Two of these a year, one for each hull of an underwater vehicle. The ring stays on the tube's open end and carries the latches that hold the tube to its bulkhead. Ashore, the vehicle stands on the pair.

Datum: the hull axis, angles from the top toward starboard. The tube is 234.95 mm outside. Its last 22 mm are only 3 mm thick and slide over a plug with 0.05 mm play a side, which must stay free. Three latches seat 127.5 mm from the axis at 12°, 132° and 252°, each on two M4 screws 12 mm apart along the hull, and each pulls with up to 950 N. Two M5 screws parallel to the axis, at radius 122.5 mm, 115° and 295°, push the tube off with 550 N each. A rail's underside lies 143.5 mm above the axis and takes one M5 screw. The floor is 152 mm below the axis; the vehicle weighs up to 60 kg. Sea water.

A split clamp would grip by squeezing, and the thin mouth has only 0.05 mm to give. So the ring is closed, bored 0.15 mm a side over the tube and bonded with epoxy. Three latches pull 2,850 N, which is 2,850 / (π × 235 × 27) = 0.14 MPa in the bond. Three M5 screws between the latches pin it as well.

It is milled from 6061 plate, drilled in a jig and anodised. One profile holds everything: the band, a 14 mm wide boss up to the rail, and a 36 mm wide foot down to the floor with an arch in it. The band is 10 mm thick, which leaves about 2.4 mm of metal on each side of the push-off threads. Its 28 mm width covers the whole thin mouth and stiffens it. Fillets of 7.5 mm join foot and boss to the band.

The part in FreeCAD (millimetres):

```python
"""Clamp ring. Carries the latches that clamp its tube to the bulkhead; the vehicle stands on its foot."""

import math

import FreeCAD as App
import Part
from FreeCAD import Vector

AXIS_Z = 152
HULL_R = 234.95 / 2  # 9 1/4 inch tube
EDGE = 0.5  # broken edges
RING_W, RING_T = 28, 10
RING_BOND = 0.15  # the closed ring is bonded on the tube with epoxy, so it stiffens the mouth and doesn't squeeze it
RING_FOOT, RING_ARCH, RING_ARCH_H, RING_BOSS, RING_FILLET = 36, 16, 22, 14, 7.5
RING_PIN_CLOCKS = (80, 200, 320)
JACK_CLOCKS = (115, 295)
LATCH_CLOCKS = (12, 132, 252)
LATCH_HOLES = 12
FLOAT_T = 26
RAIL_Z = HULL_R + FLOAT_T  # the rail's underside
PITCH = {3: 0.5, 4: 0.7, 5: 0.8, 6: 1, 8: 1.25}
Y = Vector(0, 1, 0)
Z = Vector(0, 0, 1)


def tapped(at, along, screw, length, blind=True):
    """The solid to cut for a tapped hole; a blind one has its drill's end below the thread."""
    start = 0.3
    if not blind:
        return Part.makeCylinder(screw / 2, length + 2 * start, at - along * start, along)
    pitch = PITCH[screw]
    r = round(screw - pitch, 1) / 2
    depth = length + 3 * pitch
    thread = Part.makeCylinder(screw / 2, length + start, at - along * start, along)
    bore = Part.makeCylinder(r, depth, at, along)
    tip = Part.makeCone(r, 0, r / math.tan(math.radians(59)), at + along * depth, along)
    return thread.multiFuse([bore, tip]).removeSplitter()


def polar(r, angle, z=0):
    return Vector(r * math.cos(math.radians(angle)), r * math.sin(math.radians(angle)), z)


def radial(r, z, angles):
    return [(polar(r, a, z), polar(-1, a)) for a in angles]


RING_PIN_HOLES = [tapped(at, way, 5, RING_T, blind=False) for at, way in radial(HULL_R + RING_T, 0, [a + 90 for a in RING_PIN_CLOCKS])]


def pair(middle, pitch):
    return middle - pitch / 2, middle + pitch / 2


RING_R, RING_BORE_R = HULL_R + RING_T, HULL_R + RING_BOND
RING_LATCH_HOLES = [tapped(at, way, 4, RING_T, blind=False) for z in pair(0, LATCH_HOLES) for at, way in radial(RING_R, z, [a + 90 for a in LATCH_CLOCKS])]
RING_JACK_HOLES = [tapped(polar((RING_R + RING_BORE_R) / 2, a + 90, RING_W / 2), Z * -1, 5, RING_W, blind=False) for a in JACK_CLOCKS]
RING_HOLES = [tapped(Vector(0, RAIL_Z, 0), Y * -1, 5, 11.5), *RING_LATCH_HOLES, *RING_PIN_HOLES, *RING_JACK_HOLES]


def ring_fillet(width, side, end):
    """Start, middle and end of the fillet from an upright of this width to the ring; side and end are the signs of x and y."""
    x = width / 2 + RING_FILLET
    r = RING_R + RING_FILLET
    centre = Vector(side * x, end * math.sqrt(r**2 - x**2), 0)
    to_upright = Vector(-side, 0, 0)
    to_ring = centre * (-1 / r)
    to_middle = (to_upright + to_ring).normalize()
    return [centre + way * RING_FILLET for way in (to_upright, to_middle, to_ring)]


arch_y = RING_ARCH_H - RING_ARCH / 2 - AXIS_Z  # centre of the arch's round top


def ring_side(side):
    """The outline's edges on one side, from the boss's top down to the foot and up to the arch's round top."""
    boss = ring_fillet(RING_BOSS, side, 1)
    foot = ring_fillet(RING_FOOT, side, -1)
    foot_corner = Vector(side * RING_FOOT / 2, -AXIS_Z, 0)
    arch_corner = Vector(side * RING_ARCH / 2, -AXIS_Z, 0)
    return [
        Part.LineSegment(Vector(side * RING_BOSS / 2, RAIL_Z, 0), boss[0]).toShape(),
        Part.Arc(*boss).toShape(),
        Part.Arc(boss[2], Vector(side * RING_R, 0, 0), foot[2]).toShape(),
        Part.Arc(*reversed(foot)).toShape(),
        Part.LineSegment(foot[0], foot_corner).toShape(),
        Part.LineSegment(foot_corner, arch_corner).toShape(),
        Part.LineSegment(arch_corner, Vector(side * RING_ARCH / 2, arch_y, 0)).toShape(),
    ]


boss_top = Part.LineSegment(Vector(-RING_BOSS / 2, RAIL_Z, 0), Vector(RING_BOSS / 2, RAIL_Z, 0)).toShape()
arch_top = Part.Arc(Vector(RING_ARCH / 2, arch_y, 0), Vector(0, RING_ARCH_H - AXIS_Z, 0), Vector(-RING_ARCH / 2, arch_y, 0)).toShape()

shape = Part.Face(Part.Wire([boss_top, *ring_side(1), arch_top, *reversed(ring_side(-1))]))
shape.translate(Vector(0, 0, -RING_W / 2))
ring = shape.extrude(Vector(0, 0, RING_W))
ring = ring.cut(Part.makeCylinder(RING_BORE_R, RING_W + 2, Vector(0, 0, -RING_W / 2 - 1)))
ring = ring.makeChamfer(EDGE, [e for e in ring.Edges if isinstance(e.Curve, Part.Circle) and abs(e.Curve.Radius - RING_BORE_R) < 0.01])
ring = ring.cut(RING_HOLES)

result = ring
Part.show(result)
```
